- Keeps a hand's pull on a drone's battery leads away from their solder joints.
- Datum: the signal lead's axis, z up, y across the leads.
- Power leads: two, 6.5 mm over their soft insulation, at y = ±12. Signal lead: 2.6 mm, at y = 0. All three lie at z = 0 and run parallel.
- Above: the underside of the drone's lower plate, at z = 21.5.
- Below: a bar presses the leads up from underneath. Its three half-round grooves mirror the saddle's.
- Bolts: bar and plate each have two 3.4 mm holes for M3, at y = ±27, midway along the clamped length of the leads.
- The leads carry 75 A in hover and 330 A for 5 s, so they run warm.
- The place is open to rain and propeller wash.
- 50 a year.

The leads hang 21.5 mm under the plate, so the saddle is both spacer and upper jaw: a block 64 mm long, 12 mm wide and 21.5 mm high. It fills the gap, and the clamping force runs straight into the plate. I print it in ASA, which stands warm leads and weather.

Three half-round grooves take the leads. Each is cut 0.3 mm smaller than its lead, at 6.2 and 2.3 mm, so the soft insulation is nipped before the jaws meet. The grip then depends on the grooves, not on how hard someone tightens the screws.

Two 3.4 mm holes at y = ±27 take M3 bolts through bar, saddle and plate. They stand well outside the power leads, so a bolt can't chafe one.

The block is printed on its side. The grooves then stand upright and come out round without supports. How much pull the clamp holds is still to be tested.

The model, in FreeCAD:

```python
"""Lead saddle."""

import FreeCAD as App
import Part
from FreeCAD import Vector

ARM_Z = 650
CLEAR = {3: 3.4, 4: 4.5, 5: 5.5}
PLATE_T = 2
PLATE_GAP = 45
FLOOR_Z = ARM_Z - PLATE_GAP / 2
BELLY_Z = FLOOR_Z - PLATE_T
LEAD_D = 6.5
LEAD_Y = 12
SIGNAL_D = 2.6
MAIN_Z = 604
RELIEF_L = 64
RELIEF_W = 12
RELIEF_BOLT = 27
RELIEF_NIP = 0.3


def hole(at, along, d, depth):
    return Part.makeCylinder(d / 2, depth, Vector(*at), Vector(*along))


height = BELLY_Z - MAIN_Z

jaw = Part.makeBox(RELIEF_W, RELIEF_L, height, Vector(-RELIEF_W / 2, -RELIEF_L / 2, 0))
holes = [hole((RELIEF_W / 2, 0, 0), (-1, 0, 0), SIGNAL_D - RELIEF_NIP, RELIEF_W)]
for s in (1, -1):
    holes.append(hole((RELIEF_W / 2, s * LEAD_Y, 0), (-1, 0, 0), LEAD_D - RELIEF_NIP, RELIEF_W))
    holes.append(hole((0, s * RELIEF_BOLT, 0), (0, 0, 1), CLEAR[3], height))

result = jaw.cut(holes).removeSplitter()
Part.show(result)
```
